- Purpose: couples a chain sprocket to its drum and lets it go again, by sliding along the drum.
- Datum: the sprocket's side face, distances away from it.
- Drum: brass, 21.95 across, with a 4 mm key standing 1.5 proud, straight from 5.5 to 17.5. A circlip on it fills 0.2 to 1.5, out to radius 14.7.
- Sprocket: 18 sockets of 4.1, 4.5 deep, on a radius of 18.5.
- Return: three springs, 6 outside and 20 free, push from a fixed collar at 24.3 that is 39 across.
- Shift fork: steel, a half ring 7 thick round the sleeve's upper half, its ends running on to 8 below the axis, reaching in to radius 23.5, rear face at 17.5 when engaged. It tilts 5.7° about a pin 37.5 above the axis as it draws the sleeve back 4.4. Its boss clears a radius of 30.5.
- Torque: 10 N m, engaged. Sparse oil, grit.

The sleeve stands 0.5 off the sprocket and is 18.5 long, so even drawn back it clears the collar.

Three 4 mm hardened pins, pressed into through holes at radius 18.5, serve as dogs. They enter the sockets by 3 mm, within the 4.4 stroke, and take 10,000 / 18.5 / 3 = 180 N each. Between them lie three spring pockets, 6.5 wide and 12 deep, at radius 16.5, so the springs reach just to the collar's edge.

The fork groove is 12 wide for a 7 mm fork, because the fork tilts: near its pin it moves only 1.2, so it needs 7 + 4.4 - 1.2 = 10.2. Its floor, 45 across, leaves 2 mm outside the dogs. The rear flange is 1.5 thick and takes the fork's pull.

A recess of 30.5 clears the circlip. The keyway is 4.05 wide, so the sleeve slides; the key's flank carries 909 N on 18 mm², about 50 MPa.

Brass runs against the steel fork with little oil, and it turns, broaches and drills cheaply. On the drum it is brass on brass, which scores when dry: the sleeve never turns there and slides only 4.4, but its bore must be greased when it is fitted.

CAD program (build123d, mm):

```python
"""Clutch sleeve. z = 0 is its front face, 0.5 off the sprocket when engaged; z runs away from the sprocket."""

import math
from dataclasses import dataclass
from build123d import *

Z = Vector(0, 0, 1)
PLAY = 0.05  # running fits; comes off the drum, and widens the keyway
UNDER = 0.03
DRUM_D = 52  # the sleeve's outside; the drum it slides on is QUILL_D
QUILL_D = 22
KEY_W = 4
KEYWAY_R = QUILL_D / 2 + 1.8
SLEEVE_KEYWAY_W = KEY_W + PLAY  # the sleeve slides on its key
SLEEVE_L = 18.5
GROOVE_FROM = 5
GROOVE_TO = 17
GROOVE_D = 45
CLIP_RECESS_D, CLIP_RECESS_L = 30.5, 1.5
DOG_D = 4
DOG_R = 18.5
DOGS = 3
PUSH_OD = 6
PUSH_R = 16.5
PUSH_DEPTH = 12


def sin(angle):
    return math.sin(math.radians(angle))


def cos(angle):
    return math.cos(math.radians(angle))


def polar(r, angle, z=0):
    return Vector(r * cos(angle), r * sin(angle), z)


def facing(at, way=Z, side=None):
    """The place at a point with its z along way, and its x along side."""
    return Location(Plane(Vector(at), x_dir=side, z_dir=way))


def outline(corners, plane=Plane.XY):
    """A sketch through corners (u, v), anticlockwise; a third number rounds that corner."""
    with BuildSketch(plane) as sketch:
        Polygon(*(c[:2] for c in corners), align=None)
        for u, v, radius in (c for c in corners if len(c) > 2):
            fillet(sketch.vertices().sort_by_distance((u, v, 0))[0], radius)
    return sketch.sketch


def half_section(corners, rounds=()):
    """The half section of a turned piece through (diameter, z); a third number chamfers that corner, rounds lists (diameter, z, radius)."""
    spots, points = [Vector(c[0] / 2, c[1]) for c in corners], []
    for k, (corner, spot) in enumerate(zip(corners, spots)):
        beside = (spots[k - 1], spots[(k + 1) % len(spots)]) if len(corner) > 2 and corner[2] else ()
        points += [spot + (other - spot).normalized() * corner[2] for other in beside] or [spot]
    radii = {(d / 2, z): (r,) for d, z, r in rounds}
    return outline([(p.X, p.Y, *radii.get((p.X, p.Y), ())) for p in points], Plane.XZ)


@dataclass(frozen=True)
class Bore:
    """A machined hole: its mouth, the way in, diameter and depth. A pitch makes it a thread, drilled on by beyond; fit means reamed or bored."""

    at: Vector
    along: Vector
    d: float
    depth: float
    pitch: float = 0
    beyond: float = 0
    lead: float = 0
    fit: bool = False

    @property
    def core(self):
        return round(self.d - self.pitch + 1e-6, 1) if self.pitch else self.d

    @property
    def thread(self):
        return dict(male=False, d=self.d, pitch=self.pitch, **{"from": list(Vector(self.at)), "to": list(Vector(self.at) + self.along * self.depth)})


def cut(*bores):
    for b in bores:
        mouth = [(b.d + 2 * b.lead, 0), (b.d, b.lead)] if b.lead else [(b.d, 0)]
        tail = [(b.core, b.depth), (b.core, b.depth + b.beyond)] if b.beyond else []
        place = facing(b.at, b.along)
        revolve(place * half_section([(0, 0), *mouth, (b.d, b.depth), *tail, (0, b.depth + b.beyond)]), Axis(b.at, b.along), mode=Mode.SUBTRACT)


def keyway(low, high, width=KEY_W):
    with Locations((0, 0, low)):
        Box(KEYWAY_R, width, high - low, align=(Align.MIN, Align.CENTER, Align.MIN), mode=Mode.SUBTRACT)


DOG_SEATS = [Bore(polar(DOG_R, k * 360 / DOGS, SLEEVE_L), -Z, DOG_D - UNDER, SLEEVE_L, fit=True) for k in range(DOGS)]
PUSH_SEATS = [Bore(polar(PUSH_R, (k + 0.5) * 360 / DOGS, SLEEVE_L), -Z, PUSH_OD + 0.5, PUSH_DEPTH) for k in range(DOGS)]

with BuildPart() as sleeve:
    revolve(half_section([(CLIP_RECESS_D, 0), (DRUM_D, 0, 0.4), (DRUM_D, GROOVE_FROM), (GROOVE_D, GROOVE_FROM), (GROOVE_D, GROOVE_TO), (DRUM_D, GROOVE_TO), (DRUM_D, SLEEVE_L, 0.3),
                          (QUILL_D, SLEEVE_L, 0.4), (QUILL_D, CLIP_RECESS_L, 0.4), (CLIP_RECESS_D, CLIP_RECESS_L)]), Axis.Z)
    keyway(0, SLEEVE_L, SLEEVE_KEYWAY_W)
    cut(*DOG_SEATS, *PUSH_SEATS)

result = sleeve.part
```
